This shaft joins a toy drone's gear to its propeller. Heights are in millimetres from the gear's lower face, up positive.

- Gear: 0 to 2.8, bore Ø2.00 with a flat 0.72 from the axis; fitted from below, removable.
- Clip under the gear: DIN 6799, size 1.5, 0.4 thick.
- Two bronze bushes, bore Ø2.00: 3.35 to 5.35 and 17.45 to 19.45. The shaft enters from above.
- Plastic propeller adapter, moulded on from 19.6 upward; a screw hole comes down its axis to 26.7.
- Floor of the housing at −2.1.
- Torque up to 10 mN·m; lift 0.6 N, pulling the shaft up out of the gear.
- 6,300 rpm, no oil supply.
- 400,000 a year.

Wear in the bushes decides the material: 420 stainless steel, hardened and then ground to Ø1.96, which leaves 0.04 mm in the bores. At 400,000 a year the blank is cold formed from wire, and the grooves are rolled.

The shaft is 27 mm long, from −1.35 to 25.65, so about 1 mm of plastic remains under the propeller's screw hole.

A flat 0.7 mm from the axis drives the gear. It ends at the hub's top, so the bushes run on a full round. The clip's groove is Ø1.5 and 0.45 wide. Below it the tip is reduced to Ø1.84, which eases the gear on.

Under the adapter the end is Ø1.7 and knurled to carry the torque, with a Ø1.4 groove that keys the plastic against lift. Even in that groove torsion is at most 16 × 10 / (π × 1.4³) = 19 MPa, far below what the steel bears.

The model, in CadQuery:

```python
"""Rotor shaft, with its lower end on z = 0 and the gear's lower face at z = 1.35.

GEAR_Z and SHAFT_Z are heights above the ground that the drone stands on. The knurl on the Ø1.7 end isn't drawn.
"""

import cadquery as cq

GEAR_Z = 31.55
GEAR_HUB = (4.6, 2.8)
SHAFT_Z, SHAFT_D, SHAFT_TIP_D, SHAFT_END_D, SHAFT_LENGTH, SHAFT_END, SHAFT_FLAT = 30.2, 1.96, 1.84, 1.7, 27, 5.4, 0.7  # the flat: from the axis
CLIP = (1.5, 4, 0.4)  # DIN 6799: groove, outside, thickness
GROOVES = [(CLIP[0], 0.9, 1.35), (1.4, 25, 25.8)]  # diameter, from, to: for the clip, and to key the adapter on

FLAT_LENGTH = GEAR_Z + GEAR_HUB[1] - SHAFT_Z


def shaft_flat(z0, z1):
    """What the flat takes off the shaft."""
    return cq.Workplane("XY", origin=(SHAFT_FLAT, 0, z0)).box(
        SHAFT_D - SHAFT_FLAT, 2 * SHAFT_D, z1 - z0, centered=(False, True, False)
    )


def shaft_profile():
    r, tip, end, step, past_clip = SHAFT_D / 2, SHAFT_TIP_D / 2, SHAFT_END_D / 2, SHAFT_LENGTH - SHAFT_END, GROOVES[0][2] + 0.1
    return [(0, 0), (tip - 0.15, 0), (tip, 0.2), (tip, past_clip), (r, past_clip + 0.15), (r, step - 0.3), (end, step), (end, SHAFT_LENGTH - 0.3), (end - 0.2, SHAFT_LENGTH), (0, SHAFT_LENGTH)]


shaft = cq.Workplane("XZ").polyline(shaft_profile()).close().revolve(360, (0, 0), (0, 1))
for d, z0, z1 in GROOVES:
    shaft = shaft.cut(cq.Workplane("XY", origin=(0, 0, z0)).circle(SHAFT_D).circle(d / 2).extrude(z1 - z0))
shaft = shaft.cut(shaft_flat(0, FLAT_LENGTH))

result = shaft
```
